Each eye of a toy robot needs a housing that holds a lens in front of a small lamp. Datum: the eye's axis at the head's front face, z forward.

- Head: a white brick, 7.8 mm thick, with a 4.9 mm through hole on the axis, counterbored 6.2 x 0.8 mm.
- Lamp: a 3.0 mm LED, put in from behind through the same hole. Its flange is 3.8 mm across and 1 mm thick; the body is 3.7 mm long with the flange, plus a dome.
- Lens: 16.44 mm across, with a 2.6 mm high edge.
- The eyes' axes are 32 mm apart and the rims mustn't touch.
- The white brick should show through the lens.
- All pushed together by hand, without glue. 120,000 a year.

One ABS piece does all the holding: a dish in front and a hollow stem behind. The stem enters the brick's hole, tapering from 4.99 to 4.88 mm, so it starts easily and tightens as it goes home. It is only 4.9 mm long, which leaves room in the hole for the LED's flange. Its bore grips the LED over the last 2.2 mm and widens toward the front to let light out. A plain bore, 0.04 mm tight, would hold only an LED of true size: bought ones vary by about 0.1 mm either way, and one of 2.9 mm would sit 0.06 mm loose. So those 2.2 mm are 3.2 mm wide and have three ribs, 0.3 mm wide, that leave a 2.8 mm circle between them and crush as the LED goes in: each by 0.05 mm for a 2.9 mm LED, and by 0.15 of its 0.2 mm for one of 3.1 mm. The widening part ahead starts at 3.2 mm too: anything narrower would be a neck that catches a 3.1 mm LED and the mould's core.

The dish is 24 mm across, so 8 mm stays free between the eyes, and stands about 8 mm proud. A 16.4 mm seat holds the lens, 0.04 mm tight, and flares forward to guide it in.

Three windows in the 1.4 mm floor show the white brick behind. The spokes between them are 1.4 mm wide and carry the stem.

The mould parts at the widest ring. The cavity reaches down through the floor, so no slide is needed.

CAD program (build123d, mm):

```python
"""Eye rim. A dish on a hollow stem, which goes into the face brick and takes the LED. The origin lies on the eye's axis, 0.1 mm ahead of the brick's front face."""

from build123d import *

GRID = 8  # holes and studs of the common pin-and-beam system
PLAY = 0.1  # off each face
GRIP = 0.04  # interference of pins, axles and studs; the system's moulds must hold these sizes to 0.01
HOLE_D = 4.9
PIN_D = HOLE_D + GRIP
EYE_D = 24
LENS_D = 16.4
LED_D = 3.0  # bought ones vary by 0.1 either way


def turned(*profile):
    """A solid of revolution about z, from (radius, z) corners."""
    with BuildPart() as part:
        with BuildSketch(Plane.XZ):
            Polygon(*profile, align=None)
        revolve(axis=Axis.Z)
    return part.part


r, seat, bore = EYE_D / 2, LENS_D / 2, LED_D / 2 + PLAY
with BuildPart() as part:
    add(turned((bore, -4.8), (PIN_D / 2 - 0.03, -4.8), (PIN_D / 2 + 0.025, PLAY), (r - 2, PLAY), (r - 0.15, 2.4), (r, GRID - 1.7), (r, GRID - 0.4), (r - 0.4, GRID), (r - 1.4, GRID), (seat + 0.6, 4.6), (seat, 3.6), (seat, 1.5), (bore + 0.28, 1.5), (bore, -2.6)))
    with BuildSketch():  # the white face shows through the lens
        Circle(seat - 0.9)
        Circle(3.6, mode=Mode.SUBTRACT)
        with PolarLocations(seat / 2, 3, 90):
            Rectangle(seat, 1.4, mode=Mode.SUBTRACT)
    extrude(amount=2, mode=Mode.SUBTRACT)
    with BuildSketch(Plane.XY.offset(-4.8)):  # three ribs stand 0.2 into the bore, and crush as the LED goes in
        with PolarLocations(bore, 3, 90):
            Rectangle(0.4, 0.3)
    extrude(amount=2.2)

result = part.part
```
